This fixed hub carries the turntable bearing of a desktop robot arm and anchors the servo that turns it, at 2,000 a year. Measured up from the top of the base's deck, a 30 x 42 x 7 mm ball bearing has its lower face at 5.9 mm, and its inner ring, whose face ends at 34.2 mm diameter, must be held both ways; a servo horn 20 mm across and 2.5 mm thick, with four M3 threads on a 14 mm circle, rests face down at 11.2 mm and is screwed from below. The deck is 1.9 mm thick with a 20.2 mm hole and four 3.4 mm holes on a 26 mm circle, the servo's lid turns overhead at 17.7 mm, and the hub passes on 1.2 N m of tipping and 1.0 N m of twist.

Bearing and horn must share one axis, or the servo binds as it turns. I turn the hub from 6061-T6 bar and cut the bearing seat and the horn's recess in the same chucking.

The 33 mm foot is 5.9 mm high and touches only the inner ring. Above it the seat is 30.01 mm, a light press, and a circlip groove 28.6 mm in diameter and 1.6 mm wide closes the other side. The circlip's 5 mm lugs reach 38.6 mm across, over the outer ring, whose face starts at 37.8 mm, and straight on the bearing they could rub on it as the arm turns. So a 0.5 mm washer of 30.1 mm bore and 34 mm outside goes under the circlip, where it touches only the inner ring, and the groove starts at 13.4 mm, 0.5 mm above the bearing. The hub ends at 17.1 mm, 0.6 mm below the servo's lid. The recess is 20.05 mm across, so it centres the horn by its rim, and it leaves 4.3 mm of wall behind the groove.

A 20 mm spigot, as long as the deck is thick, locates the hub. Four M3 holes from below are 5 mm deep and end 0.9 mm short of the bearing's shoulder. Four 3.4 mm holes run right through for the horn's screws.

The part in FreeCAD (millimetres):

```python
"""Base hub."""

import math
import FreeCAD as App
import Part
from FreeCAD import Vector

T = 1.9
M3 = 3
M3_CLEAR = 3.4
PRESS = 0.01  # the seat is turned so much over the bearing's bore
EDGE_BREAK = 0.3
SPLINE_TOP = 11.8
HORN_D = 20
HORN_PCD = 14
HORN_WEB = 1.2
HORN_FACE = SPLINE_TOP + HORN_WEB
HORN_SEAT = HORN_D + 0.05
SPLINE_FLOAT = 0.5  # the servo's spline stands so far off the floor of its horn: it passes torque and no thrust
CENTRE_HOLE = 6.5  # right through the middle; this horn has no centre screw
TURN_BORE = 30
TURN_W = 7
HUB_CLIP = (28.6, 1.6, 1.5, 3.5, 5, 4.2)  # for a shaft of 30
HUB_WASHER = 0.5  # 30.1 x 34, on the inner ring: it lifts the circlip's lugs off the outer ring
BASE_H = 18
FLOOR_Z = 29
TURN_Z = FLOOR_Z + T - TURN_W  # the bearing's top is flush with the top of the turntable's floor
POST_L = 8
TURN_PLATE_Z = FLOOR_Z + 2 * T + POST_L
HUB_FOOT_D, HUB_SEAT_D, HUB_SPIGOT_D, HUB_COLLAR = 33, TURN_BORE + PRESS, 20, 2.1
HUB_SHOULDER = TURN_Z - BASE_H
HUB_H = HUB_SHOULDER + TURN_W + HUB_WASHER + HUB_CLIP[1] + HUB_COLLAR
HUB_HORN = TURN_PLATE_Z + T - HORN_FACE - SPLINE_FLOAT - BASE_H
HUB_SCREW_R = 13
HUB_THREAD = 5
HUB_SCREWS = [(HUB_SCREW_R, 0), (0, HUB_SCREW_R), (-HUB_SCREW_R, 0), (0, -HUB_SCREW_R)]
HORN_HOLES = [(HORN_PCD / 2 * math.cos(math.radians(a)), HORN_PCD / 2 * math.sin(math.radians(a))) for a in (45, 135, 225, 315)]


def disc(d, x=0, y=0):
    """A round face on the XY plane."""
    return Part.Face(Part.Wire(Part.makeCircle(d / 2, Vector(x, y, 0))))


def horn_pattern(centre_d):
    """Clearance holes for a disc horn's screws, round a centre hole."""
    return Part.makeCompound([disc(centre_d)] + [disc(M3_CLEAR, x, y) for x, y in HORN_HOLES])


def groove_section(clip):
    """What a circlip's groove takes from its shaft."""
    return disc(clip[0] + 2 * clip[2]).cut(disc(clip[0]))


def rims(part, d):
    """The round edges of that diameter."""
    return [e for e in part.Edges if isinstance(e.Curve, Part.Circle) and abs(2 * e.Curve.Radius - d) < 1e-3]


def rim(part, d, z):
    """The round edge of that diameter at that height."""
    return [e for e in rims(part, d) if abs(e.Curve.Center.z - z) < 1e-3]


hub = Part.makeCylinder(HUB_FOOT_D / 2, HUB_SHOULDER)
hub = hub.fuse(Part.makeCylinder(HUB_SEAT_D / 2, HUB_H))
hub = hub.fuse(Part.makeCylinder(HUB_SPIGOT_D / 2, T, Vector(0, 0, -T))).removeSplitter()

groove = groove_section(HUB_CLIP).extrude(Vector(0, 0, HUB_CLIP[1]))
hub = hub.cut(groove.translated(Vector(0, 0, HUB_SHOULDER + TURN_W + HUB_WASHER)))
hub = hub.cut(Part.makeCylinder(HORN_SEAT / 2, HUB_H, Vector(0, 0, HUB_HORN)))
hub = hub.makeChamfer(EDGE_BREAK, rim(hub, HUB_SEAT_D, HUB_H) + rim(hub, HORN_SEAT, HUB_H) + rim(hub, HUB_SPIGOT_D, -T))

holes = horn_pattern(CENTRE_HOLE).extrude(Vector(0, 0, 2 * HUB_H)).translated(Vector(0, 0, -HUB_H))
hub = hub.cut(holes.Solids)
hub = hub.cut([Part.makeCylinder(M3 / 2, 2 * HUB_THREAD, Vector(x, y, -HUB_THREAD)) for x, y in HUB_SCREWS])

result = hub
Part.show(result)
```
